The outer scale of a dial indicator turns with the bezel to set zero. The pointer makes one turn per millimetre, and the scale must show 0.01 mm.

Neighbours, with the ledge inside the bezel as datum:
- The scale rests against the ledge from behind. The bezel's bore is 51.5 mm; the opening in front shows 49.2 mm.
- One round notch in the bore, 2 mm across on a 25.5 mm radius, must drive the scale.
- A spring washer, 45 to 51 mm across, pushes from behind.
- A fixed inner dial of 32.2 mm diameter stands inside the scale. Its 34 mm collar ends 1.3 mm behind the ledge and must not rub.
- The pointer sweeps 0.7 mm in front of the ledge and reaches 23.4 mm radius.

Zero may shift by no more than a fifth of a division in the notch. Readable at arm's length, oil mist, 10,000 a year.

One turn per millimetre and 0.01 mm divisions make 100 ticks. They start at 24.6 mm radius, the edge of the opening, and run inward for 2.5 mm, so the pointer's tip at 23.4 mm lies over them. Every fifth tick is 3.6 mm long, which makes counting easier. Ticks are 0.25 mm wide, with about 1.5 mm from one to the next.

Ticks alone would leave nothing to tell zero from the 19 other long ones. So figures from 0 to 90 stand at every tenth tick, clockwise from 0 at the key, with their tops outward. At 3 mm high and centred on 18.7 mm radius, they fit between the long ticks and the bore with 0.8 mm to spare on each side. Their strokes are straight and 0.4 mm wide.

Marks cut through white paint show bare aluminium, which stands out poorly. Ticks and figures are therefore filled with black paint, and the face is wiped clean before it dries.

The ring is 1 mm aluminium sheet, 5052-H32, painted white. One laser set-up engraves the ticks and figures 0.25 mm deep and cuts the outline, so scale and key cannot shift against each other. At 1 mm it clears the inner dial's collar by 0.3 mm.

The outside is 51.3 mm, a loose fit in the bezel, and the 32.8 mm bore leaves 0.3 mm round the inner dial. A round key of 1.75 mm enters the 2 mm notch. Its play is ±0.125 mm at 25.5 mm radius, or 0.28°, which is 0.08 of a division.

CAD program (FreeCAD, mm):

```python
"""Scale ring. Its back is at z = 0; the engraved face, at z = 1, rests against the bezel's ledge."""

import FreeCAD as App
import Part
from FreeCAD import Vector

KEY_D, KEY_R, KEY_PLAY = 2, 25.5, 0.25  # a notch keys the scale ring
DIAL_T = 1
SCALE_D = 51.3
SCALE_BORE = 32.8
SCALE_TICKS = (100, 24.6, 2.5, 3.6)
TICK_W, TICK_DEPTH = 0.25, 0.25  # ticks and figures are equally deep, and filled with black paint
FIGURE_R, FIGURE_H, FIGURE_W, FIGURE_GAP, FIGURE_STROKE = 18.7, 3, 1.6, 0.6, 0.4
# Strokes of the figures 0 to 9, each between two points of a grid that is numbered 123, 456, 789 from the top
FIGURES = (
    "13 17 39 79",
    "28",
    "13 36 46 47 79",
    "13 39 46 79",
    "14 39 46",
    "13 14 46 69 79",
    "13 17 46 69 79",
    "13 39",
    "13 17 39 46 79",
    "13 14 39 46 79",
)
Z_AXIS = Vector(0, 0, 1)


def cut_ticks(dial, count, radius, short, long):
    """Graduations on a dial's face, each fifth one longer."""
    marks = []
    for number in range(count):
        length = short if number % 5 else long
        mark = Part.makeBox(length, TICK_W, TICK_DEPTH, Vector(radius - length, -TICK_W / 2, DIAL_T - TICK_DEPTH))
        marks.append(mark.rotated(Vector(), Z_AXIS, 360 * number / count))
    return dial.cut(marks)


def cut_figures(dial):
    """Figures at every tenth tick, clockwise from 0 at the key, with their tops outward."""
    across, down = (FIGURE_W - FIGURE_STROKE) / 2, (FIGURE_H - FIGURE_STROKE) / 2
    strokes = []
    for tenth in range(10):
        number = str(10 * tenth)
        for place, figure in enumerate(number):
            middle = (place - (len(number) - 1) / 2) * (FIGURE_W + FIGURE_GAP)
            for start, end in FIGURES[int(figure)].split():
                (row, column), (last_row, last_column) = (divmod(int(point) - 1, 3) for point in (start, end))
                x = middle + ((column + last_column) / 2 - 1) * across
                y = FIGURE_R + (1 - (row + last_row) / 2) * down
                width = (last_column - column) * across + FIGURE_STROKE
                height = (last_row - row) * down + FIGURE_STROKE
                corner = Vector(x - width / 2, y - height / 2, DIAL_T - TICK_DEPTH)
                stroke = Part.makeBox(width, height, TICK_DEPTH, corner)
                strokes.append(stroke.rotated(Vector(), Z_AXIS, -90 - 36 * tenth))
    return dial.cut(strokes)


ring = Part.makeCylinder(SCALE_D / 2, DIAL_T).cut(Part.makeCylinder(SCALE_BORE / 2, DIAL_T))
key_center = Vector(KEY_R, 0, 0)
key = Part.makeCylinder((KEY_D - KEY_PLAY) / 2, DIAL_T, key_center)
key = key.rotated(key_center, Z_AXIS, 180)  # turns the seam into the ring

result = cut_figures(cut_ticks(ring.fuse(key).removeSplitter(), *SCALE_TICKS)).removeSplitter()
Part.show(result)
```
